A lifter's mast has a 30 mm wide opening down its front, 1,534 mm long, in a wall 6 mm thick. The carriage's neck, 9 mm wide, travels along its middle and may wander 0.2 mm to either side. A 12 mm test finger must not get in.

Design the profile that fills one side of the opening. Measure from the opening's middle line. The mast's edge is at 15 mm, and has a dovetail groove at mid-wall, 3.5 mm wide at its floor, which is at 17.15 mm; the flanks are at 72 degrees. The profile also carries a bought strip brush: a round spine of 2.4 mm, with a band of bristles 1.4 mm thick and 11 mm long. The bristles must have somewhere to go when the neck passes.

Each lifter takes two, so 800 a year. It carries no load but a prodding finger.

The shape is constant over 1.5 m, so an extrusion in 6063-T6, sawn to the mast's length and anodised, needs no other work. One section serves both sides, because the second piece is turned end for end.

The front lip ends 5.25 mm from the middle line. Two of them leave a slot of 10.5 mm: too narrow for the finger, and still about 0.2 mm clear of the neck when its wander and the profile's own play add up.

The lip is only 1.5 mm thick. Behind it the profile steps back to 9 mm from the middle, and the bristles fold into that space as the neck goes by.

The brush slides in from the end. Its spine lies in a 2.6 mm round groove with a 1.6 mm mouth, so it can't be pulled out sideways. A dovetail tail, 3.2 mm wide, holds the profile in the mast with 0.1 mm of play at each flank, enough to slide it in over the full length. On flanks of 72 degrees, that lets the profile shift 0.3 mm towards the middle.

The model, in OpenSCAD:

```openscad
// Brush holder. y = 0 is the opening's middle line; x = 0 is the mast's rear face, 68 mm behind its front.

$fn = 96;

MAST_D = 68;
MAST_Z = 75;
MAST_TOP = 1609;
MAST_L = MAST_TOP - MAST_Z;
FRONT_WALL = 6;

// the brush holders narrow the opening to less than a test finger; behind their lips the bristles lie aside
OPENING = 30;
SLOT_W = 10.5;
LIP_T = 1.5;
REBATE_W = 18;

BRUSH_X = FRONT_WALL / 2 - MAST_D;
BRUSH_Y = REBATE_W / 2 + 3;
BRUSH_D = 2.4;
BRUSH_T = 1.4;

front = -MAST_D;
back = FRONT_WALL - MAST_D;
edge = OPENING / 2 - 0.1;

// Holds a brush holder in the edge of the mast's opening.
module dovetail() {
    wide = 1.6;
    narrow = wide - 2.5 / tan(72);
    outer = OPENING / 2 + 2;
    inner = outer - 2.5;
    polygon([
        [BRUSH_X - wide, outer],
        [BRUSH_X + wide, outer],
        [BRUSH_X + narrow, inner],
        [BRUSH_X - narrow, inner],
    ]);
}

module brush() {
    translate([BRUSH_X, BRUSH_Y])
        circle(r = BRUSH_D / 2 + 0.1);
    translate([BRUSH_X, BRUSH_Y / 2])
        square([BRUSH_T + 0.2, BRUSH_Y], center = true);
}

module holder() {
    linear_extrude(height = MAST_L)
        difference() {
            union() {
                polygon([
                    [front, SLOT_W / 2],
                    [front + LIP_T, SLOT_W / 2],
                    [front + LIP_T, REBATE_W / 2],
                    [back, REBATE_W / 2],
                    [back, edge],
                    [front, edge],
                ]);
                dovetail();
            }
            brush();
        }
}

holder();
```
